On top of a drone's hub a 4 mm rod carries a satellite receiver and compass, and this holder must keep the rod upright and stop it turning; 40 are needed a year. From the rod's axis, x outward along an arm, the holder is fixed by two existing M3 screws at (-9, 20.5) and (-9, -8.5), with 5.7 mm heads that are turned from above. The rod has a 0.5 mm flat on its outward side, centred 6.5 mm above its lower end, and the 30 g at its top, some 110 mm above the holder, puts about 0.3 N m on it at 10 g.

Using two existing screws saves holes in the hub and fixes the compass's heading, which a single central screw would not. The foot is 3 mm thick and follows the triangle between the screws and the rod.

Post and foot are milled as one from 6061-T6. A welded post would need truing afterwards. The post is 10.5 mm across and clears the nearer screw head by about 4 mm, enough for a key. It is 28 mm high.

The rod sits 13 mm deep in a 4.1 mm bore, more than three diameters, so the 0.3 N m is taken by the bore's walls. An M3 set screw enters from the outward side, 21.5 mm above the base, and bears on the rod's flat. The wall there is 3.2 mm, about six turns of thread.

The model, in build123d:

```python
"""Mast socket. A post on a foot, which lies under the heads of two existing M3 screws in the hub; x runs out along the arm."""

import math
from build123d import *

CLEAR_M3 = 3.2
LEAD_IN = 0.3
CLAMP_BOLTS = 29
MAST_D = 4
MAST_SOCKET_D = 10.5
MAST_SOCKET_H = 28
MAST_SEAT = 13
MAST_OUT = 9
MAST_SIDE = -6
MAST_FOOT = 3
ON_FLOOR = (Align.CENTER, Align.CENTER, Align.MIN)


def band(*circles):
    """The face inside a band that is led anticlockwise round circles (x, y, r). A negative r makes a hollow."""
    pairs = list(zip(circles, circles[1:] + circles[:1]))
    normals = [math.atan2(b[1] - a[1], b[0] - a[0]) - math.acos((a[2] - b[2]) / math.dist(a[:2], b[:2])) for a, b in pairs]
    on = lambda c, angle: Vector(c[0] + c[2] * math.cos(angle), c[1] + c[2] * math.sin(angle))
    edges = []
    for k, (a, b) in enumerate(pairs):
        come, go = normals[k - 1], normals[k]
        sweep = (go - come) % math.tau if a[2] > 0 else -((come - go) % math.tau)
        edges += [Edge.make_three_point_arc(on(a, come), on(a, come + sweep / 2), on(a, go)), Edge.make_line(on(a, go), on(b, go))]
    return Face(Wire(edges))


def half_section(*points):
    """The section (radius, z) of a round piece."""
    with BuildSketch(Plane.XZ) as section:
        Polygon(*points, align=None)
    return section.sketch


def facing(point, normal):
    """A place whose z points along the normal."""
    return Plane(origin=point, z_dir=normal).location


def revolved_bore(r, depth):
    """A drilled hole that goes down from z = 0, with a lead-in and the drill's point."""
    with BuildPart() as bore:
        revolve(half_section((0, 0), (r + LEAD_IN, 0), (r, -LEAD_IN), (r, -depth), (0, -depth - 0.6 * r)))
    return bore.part


MAST_FEET = [(-MAST_OUT, side * CLAMP_BOLTS / 2 - MAST_SIDE) for side in (-1, 1)]

r = MAST_SOCKET_D / 2
with BuildPart() as socket:
    with BuildSketch():
        add(band((*MAST_FEET[0], 4), (0, 0, r + 1), (*MAST_FEET[1], 4)))
        with Locations(*MAST_FEET):
            Circle(CLEAR_M3 / 2, mode=Mode.SUBTRACT)
    extrude(amount=MAST_FOOT, dir=(0, 0, 1))
    Cylinder(r, MAST_SOCKET_H, align=ON_FLOOR)
    with Locations((0, 0, MAST_SOCKET_H)):
        add(revolved_bore(MAST_D / 2 + 0.05, MAST_SEAT), mode=Mode.SUBTRACT)
    with Locations(facing((0, 0, MAST_SOCKET_H - MAST_SEAT / 2), (1, 0, 0))):
        Cylinder(1.5, r, align=ON_FLOOR, mode=Mode.SUBTRACT)

result = socket.part
```
